- Closes the end of a fixed wheel axle, holds the outer taper roller bearing and gives the hub's seal a surface to run on.
- Datum: the axle's end face, with outward positive.
- The axle end is 35 mm in diameter (34.98 mm ground) with an M12 thread in its centre.
- The bearing's inner ring ends at -5.5 mm. Its corner has a radius of 1.5 mm, so it may be touched between 38 and 45 mm diameter.
- Bearing play is set by shim rings, 20 x 28 mm and nominally 0.5 mm thick, laid on the axle's end face.
- The seal is 45 x 72 x 8 mm. It turns with the hub and sits from -3.5 to +4.5 mm.
- The wheel can push outward with up to 6 kN.
- Mud and rain. 300 a year.

The seal only lasts if its track runs true to the bearing, so the cap must be centred on the axle and not on its bolt. A recess 35 mm in diameter and 6 mm deep fits over the axle's end with about 0.02 mm of play. It is bored to size after plating, and the seal's track is then ground true to it.

The recess also sets the bearing. Its floor lands on the shim, and its rim reaches back 5.5 mm to the inner ring. A thicker shim gives more play, and the bolt can be tightened hard either way. The rim's flat runs from 36 to 43 mm diameter. It meets the inner ring from 38 mm outward, and carries 6 kN there at 19 MPa.

The cap is 14 mm long, so the track covers the seal's full width, and 8 mm of floor remains under the M12 bolt. C45 can be hardened for the track, which structural steel can't be to the same degree, and zinc keeps rust off the outer face.

Mud decides how the track is made. Untreated C45 has about 200 HB, where a lip seal in dirt wants 55 HRC, and zinc wears off under the lip. 0.008 mm of zinc on the recess's wall would also take 0.016 mm of its play. So the track is induction-hardened to 55 HRC, about 1.5 mm deep, which leaves the inside of the 5 mm wall soft enough to bore. Track and recess are first turned with 0.3 mm to spare on the diameter. After plating the cap is baked, so that hydrogen from the bath doesn't crack the hard layer. Then the recess is bored and the track ground, which frees both of zinc. Bare steel can rust, so the gap between seal and track outside the lip is filled with grease when the cap is fitted.

CAD program (build123d, mm):

```python
"""Axle cap. Z points outward from the rim, which lies at -5.5 mm from the axle's end face."""

from collections import namedtuple
from build123d import *

CLEAR = {3: 3.2, 4: 4.5, 5: 5.5, 6: 6.6, 8: 9, 10: 11, 12: 13.5}
Taper = namedtuple("Taper", "bore outside wide cone cup roller angle lean apex")
HUB_BEARING = Taper(35, 72, 18.25, 17, 15, 8.7, 13.9, 11.9, -117)  # 30207
AXLE_COLLAR = 45
AXLE_CAP_T = 14
AXLE_CAP_RECESS = 6


def outline(*corners):
    """A polygon; a corner (x, y, r) is rounded."""
    with BuildSketch() as sketch:
        Polygon(*[c[:2] for c in corners], align=None)
        for x, y, r in (c for c in corners if len(c) == 3):
            fillet(sketch.vertices().sort_by_distance((x, y, 0))[0], r)
    return sketch.sketch


def turn(profile, mode=Mode.ADD):
    """Revolves a half section of (radius, height) about Z."""
    revolve(Plane.XZ * outline(*profile), Axis.Z, mode=mode)


def ring_profile(bore, outside, long, edge=0.5):
    return [(bore / 2, 0), (outside / 2 - edge, 0), (outside / 2, edge), (outside / 2, long - edge),
            (outside / 2 - edge, long), (bore / 2, long)]


# Finished sizes. The outside is the seal's track, induction-hardened to 55 HRC.
# After plating the recess is bored to size and the track ground true to it, so that both are free of zinc.
AXLE_CAP_PROFILE = [(HUB_BEARING.bore / 2 + 0.5, 0), *ring_profile(CLEAR[12], AXLE_COLLAR, AXLE_CAP_T, 1)[1:],
                    (CLEAR[12] / 2, AXLE_CAP_RECESS), (HUB_BEARING.bore / 2, AXLE_CAP_RECESS), (HUB_BEARING.bore / 2, 0.5)]

with BuildPart() as part:
    turn(AXLE_CAP_PROFILE)

result = part.part
```
